A gas spring pushes a measuring slide outward inside our rail trolley. Its fixed end needs a firm post on the slide's bed.

The spring's end has a ball stud with an M6 thread, 10 mm long. The stud must seat 28 mm above the bed, which puts the ball's centre at 37 mm. The spring lies level and pushes back on the ball with up to 245 N, always along its own line. Its tube is 15 mm in diameter and starts 16 mm from the ball.

Measured from the stud's axis, you have 10 mm to the bed's edge on one side of the spring's line. Behind the stud the bed ends after 27 mm, and a servo drive stands 32 mm behind. The bed is an 8 mm aluminium plate and can be drilled and tapped wherever you like.

The place is dry, inside a closed beam, but the spring works all the time as the track gauge changes. Thirty a year.

The push stays in one plane, so a plate standing in that plane carries it best. I laser-cut the outline from 15 mm 6061-T6, then drill and tap it; no milling is needed.

The post is 20 mm long in the direction of the push. Just above the 9 mm foot the lever is 37 - 9 = 28 mm, and the stress is 245 × 28/(15 × 20²/6) = 7 N/mm². That is low enough for steady working, and 4.5 mm radii ease the corners.

The foot is 52 mm long, with an M5 screw 19 mm each side of the stud. Tipping about the far end, one screw holds 245 × 37/45 = 201 N. The foot ends 1 mm short of the bed's end and 6 mm short of the servo drive, and half the thickness, 7.5 mm, stays inside the bed's edge.

The M6 thread is 12 mm deep, so the 10 mm stud seats on its shoulder.

CAD program (FreeCAD, mm):

```python
"""Spring anchor."""

import math

import FreeCAD as App
import Part
from FreeCAD import Vector

PITCH = {3: 0.5, 4: 0.7, 5: 0.8, 6: 1.0, 8: 1.25, 12: 1.5, 16: 1.5}
CORE = {3: 2.5, 4: 3.3, 5: 4.2, 6: 5.0, 8: 6.8, 12: 10.5, 16: 14.5}
CLEAR = {3: 3.4, 4: 4.5, 5: 5.5, 6: 6.6, 8: 9.0}
BEAM_BOTTOM = 30
FLOOR_T = 3
FLOOR_Z = BEAM_BOTTOM + FLOOR_T


def pair(pitch):
    return [(-pitch / 2, 0), (pitch / 2, 0)]


ROD_Z = 78
BED_T = 8
BED_Z = FLOOR_Z + BED_T
GAS_RISE = 9
GAS_SEAT = ROD_Z - GAS_RISE
ANCHOR_T = 15
ANCHOR_W = 20
ANCHOR_EAR = (52, 9)
ANCHOR_PITCH = 38


def holes(shape, plane, spots, d, depth):
    """Plain holes that go down into a plane."""
    down = plane.Rotation.multVec(Vector(0, 0, -1))
    return shape.cut([Part.makeCylinder(d / 2, depth, plane.multVec(Vector(x, y, 0)), down) for x, y in spots])


def tapped(shape, plane, spots, d, depth):
    """Blind threads, drilled three pitches deeper."""
    shape = holes(shape, plane, spots, d, depth)
    return holes(shape, plane, spots, CORE[d], depth + 3 * PITCH[d])


def eared_outline(ears, wide, high, radius):
    """An upright on a wider foot, blended into it."""
    foot, ear = ears[0] / 2, ears[1]
    side = wide / 2
    mid = radius * (1 - math.sqrt(0.5))
    right = Part.Arc(
        Vector(side + radius, ear, 0), Vector(side + mid, ear + mid, 0), Vector(side, ear + radius, 0)
    ).toShape()
    left = Part.Arc(
        Vector(-side, ear + radius, 0), Vector(-side - mid, ear + mid, 0), Vector(-side - radius, ear, 0)
    ).toShape()
    top = Part.makePolygon([
        Vector(side, ear + radius, 0),
        Vector(side, high, 0),
        Vector(-side, high, 0),
        Vector(-side, ear + radius, 0),
    ])
    bottom = Part.makePolygon([
        Vector(-side - radius, ear, 0),
        Vector(-foot, ear, 0),
        Vector(-foot, 0, 0),
        Vector(foot, 0, 0),
        Vector(foot, ear, 0),
        Vector(side + radius, ear, 0),
    ])
    return Part.Face(Part.Wire([right] + top.Edges + [left] + bottom.Edges))


def edge_up(high, thick):
    """The upper edge of a plate that is drawn lying, and fitted standing."""
    return App.Placement(Vector(0, high, thick / 2), App.Rotation(Vector(1, 0, 0), -90))


ANCHOR_H, STUD_THREAD = GAS_SEAT - BED_Z, 12

anchor = eared_outline(ANCHOR_EAR, ANCHOR_W, ANCHOR_H, 4.5).extrude(Vector(0, 0, ANCHOR_T))
anchor = tapped(anchor, edge_up(ANCHOR_H, ANCHOR_T), [(0, 0)], 6, STUD_THREAD)
anchor = holes(anchor, edge_up(ANCHOR_EAR[1], ANCHOR_T), pair(ANCHOR_PITCH), CLEAR[5], ANCHOR_EAR[1])

result = anchor
Part.show(result)
```
